An intermediate gear for a greased actuator train: it takes a fast pinion's drive and passes it on to a slower wheel. 30,000 a year.

Heights run along its own axis, from the burner face. It presses on a 3.015 mm arbor against a collar at z 13.75; a bush flange at z 28 limits the other end. The driving pinion (module 0.6, 15 teeth, shift +0.4) is 20.4 mm away and spans z 21.5 to 27. To free the train it slides 4.5 mm toward the burner, and must then be clear of this gear. On the same gear as that pinion, a wheel of 11.8 mm tip radius lies at z 19 to 21.5, and a 7 mm hub at z 27 to 29.5. The driven wheel (module 0.6, 55 teeth, shift -0.4) is also 20.4 mm away, at z 14.25 to 17.75.

Ratios: 53:15 in, 55:13 out. Stalled torque here is 0.24 Nm.

The ratios fix 53 teeth on the wheel and 13 on the pinion. I press both as one piece in sintered steel, so the fit on the arbor carries no driving torque. The pinion's teeth see 237 / 3.9 = 61 N at stall, and the part is hardened for that. The bore is ground afterwards.

The release settles where the wheel goes. The sliding pinion's rear end retreats from z 27 to 22.5, so a wheel between z 24 and 27 is left clear of its teeth by 1.5 mm. The 7 mm hub behind them then stands beside the wheel, whose tip radius is 16.26 mm: 20.4 - 16.26 - 3.5 leaves 0.6 mm between the two.

The pinion runs from the collar up to the wheel. Its root leaves 1.9 mm of metal round the 3 mm bore, enough to press and harden. Its tips are shortened to 0.85 of the module. A 7 mm hub continues to z 27.75 and meets the bush flange with 0.25 mm of play.

CAD program (CadQuery, mm):

```python
"""Second gear."""

from math import acos, atan2, cos, degrees, pi, radians, sin, tan
import cadquery as cq


def polar(radius, angle, centre=(0, 0)):
    return centre[0] + radius * cos(radians(angle)), centre[1] + radius * sin(radians(angle))


def bearing(start, end):
    return degrees(atan2(end[1] - start[1], end[0] - start[0]))


AXIS = (0, 0)
SHEET = 2.5
SEAT_Z = 2
DECK_Z = 29.5
SMALL_BUSH = (3, 6, 8, SHEET)
FLANGE = 1.5
END_PLAY = 0.25
HUB_Z, HUB_TOP = SEAT_Z + FLANGE + END_PLAY, DECK_Z - FLANGE - END_PLAY
STAGES = [(0.5, 10, 46), (0.6, 15, 53), (0.6, 13, 55), (1, 10, 50)]
WHEEL_Z = [(19, 21.5), (24, 27), (14.25, 17.75), (8.25, 13.25)]
PRESSURE_ANGLE, SHIFT, PINION_ADDENDUM, BACKLASH = 20, 0.4, 0.85, 0.1
SPAN = [module * (pinion + wheel) / 2 for module, pinion, wheel in STAGES]
THIRD = polar(SPAN[3], -30)
SECOND = polar(SPAN[2], 47, THIRD)
FIRST = polar(SPAN[1], 135, SECOND)
MOTOR = polar(SPAN[0], 24, FIRST)
TRAIN = [MOTOR, FIRST, SECOND, THIRD, AXIS]
HUB_D = 7
SECOND_Z = 13.75
SMALL_ARBOR = (SMALL_BUSH[0], 5, (HUB_Z, SECOND_Z), (SECOND_Z, HUB_TOP))


def level(z):
    return cq.Workplane("XY", origin=(0, 0, z))


def teeth(plane, module, count, shift, angle, addendum=1):
    """An involute outline with a tooth at the given angle."""
    alpha, pitch = radians(PRESSURE_ANGLE), module * count / 2
    base, tip, root = pitch * cos(alpha), pitch + module * (addendum + shift), pitch - module * (1.25 - shift)
    start = max(base, root + module / 4)
    at_base = (pi / 2 + 2 * shift * tan(alpha) - BACKLASH / module / 2) / count + tan(alpha) - alpha
    radii = [start + (tip - start) * i / 4 for i in range(5)]
    flank = [(r, degrees(at_base - tan(acos(min(base / r, 1))) + acos(min(base / r, 1)))) for r in radii]
    step = 360 / count
    outline = plane.moveTo(*polar(start, angle - flank[0][1]))
    for i in range(count):
        middle = angle + i * step
        rise = [polar(r, middle - half) for r, half in flank]
        fall = [polar(r, middle + half) for r, half in reversed(flank)]
        outline = (
            outline.spline(rise[1:], includeCurrent=True)
            .threePointArc(polar(tip, middle), fall[0])
            .spline(fall[1:], includeCurrent=True)
            .threePointArc(polar(root, middle + step / 2), polar(start, middle + step - flank[0][1]))
        )
    return outline.close()


def pinion(stage, z):
    module, count, _ = STAGES[stage]
    return teeth(level(z), module, count, SHIFT, bearing(TRAIN[stage], TRAIN[stage + 1]), PINION_ADDENDUM)


def wheel(stage, z):
    module, _, count = STAGES[stage]
    return teeth(level(z), module, count, -SHIFT, bearing(TRAIN[stage + 1], TRAIN[stage]) + 180 / count)


wheel_start, wheel_end = WHEEL_Z[1]

result = (
    wheel(1, wheel_start).extrude(wheel_end - wheel_start)
    .union(pinion(2, SECOND_Z).extrude(wheel_start - SECOND_Z))
    .union(level(wheel_end).circle(HUB_D / 2).extrude(HUB_TOP - wheel_end))
    .faces(">Z").workplane(origin=(0, 0, HUB_TOP))
    .hole(SMALL_ARBOR[0])
)
```
